Each elastic cord of a worn lifting aid is a pair of latex tubes, side by side. This part ends the pair and links it to the next piece.

- Tubes: 8 mm outside, 4 mm bore. They are pushed on and bound with twine, and need room for the binding between them, which makes each about 10 mm thick.
- At the cord's top it hangs in a loop of 10 mm webbing. At the bottom it hangs in a carabiner of 5 mm wire. The same part serves both.
- Each tube pulls up to 40 N. A safety line tied to the part raises the total to 200 N.
- The tubes must not slip off, and nothing may cut the latex or the webbing.
- It gets sweaty, and is pulled some 200 times a shift.
- Four go into each product, 800 a year.

A staple of 4 mm wire does the whole job: its round crown hangs in webbing or carabiner alike, and its two legs fill the tubes' 4 mm bores. Stainless 304 stands the sweat.

Each leg ends in a head 7 mm across and 3 mm long. The tube is stretched over it and bound behind it, where the binding closes to less than the head's diameter. The tube then cannot be drawn off without passing the head. The 15 mm of straight leg behind the head leave room for a binding about 10 mm long.

The legs stand 18 mm apart, so two bound tubes have about 8 mm between them. Even if the legs took all 200 N, the crown would see 100 N × 9 mm on 6.3 mm³, or 143 MPa, which this wire bears.

The wire is headed at both ends and then bent. The heads' edges are rounded to 0.6 mm, and the piece is tumbled until nothing can cut latex.

CAD program (build123d, mm):

```python
"""Core anchor. A staple with a head on each leg; its crown is at the origin, and its legs run along x."""

from build123d import *

ANCHOR_WIRE, ANCHOR_BOW, ANCHOR_LEG, ANCHOR_HEAD, ANCHOR_HEAD_LENGTH = 4, 9, 18, 7, 3

with BuildPart() as anchor:
    with BuildLine() as wire:
        bow = CenterArc((ANCHOR_BOW, 0), ANCHOR_BOW, 90, 180)
        for end in (0, 1):
            PolarLine(bow @ end, ANCHOR_LEG - ANCHOR_HEAD_LENGTH, 0)
    neck = Plane.YZ.offset(ANCHOR_BOW + ANCHOR_LEG - ANCHOR_HEAD_LENGTH)
    with BuildSketch(neck):
        with Locations((ANCHOR_BOW, 0)):
            Circle(ANCHOR_WIRE / 2)
    sweep(path=wire.line)
    with BuildSketch(neck):
        with GridLocations(2 * ANCHOR_BOW, 0, 2, 1):
            Circle(ANCHOR_HEAD / 2)
    extrude(amount=ANCHOR_HEAD_LENGTH)
    fillet([edge for edge in anchor.edges().filter_by(GeomType.CIRCLE) if abs(edge.radius - ANCHOR_HEAD / 2) < 0.01], 0.6)

result = anchor.part
```
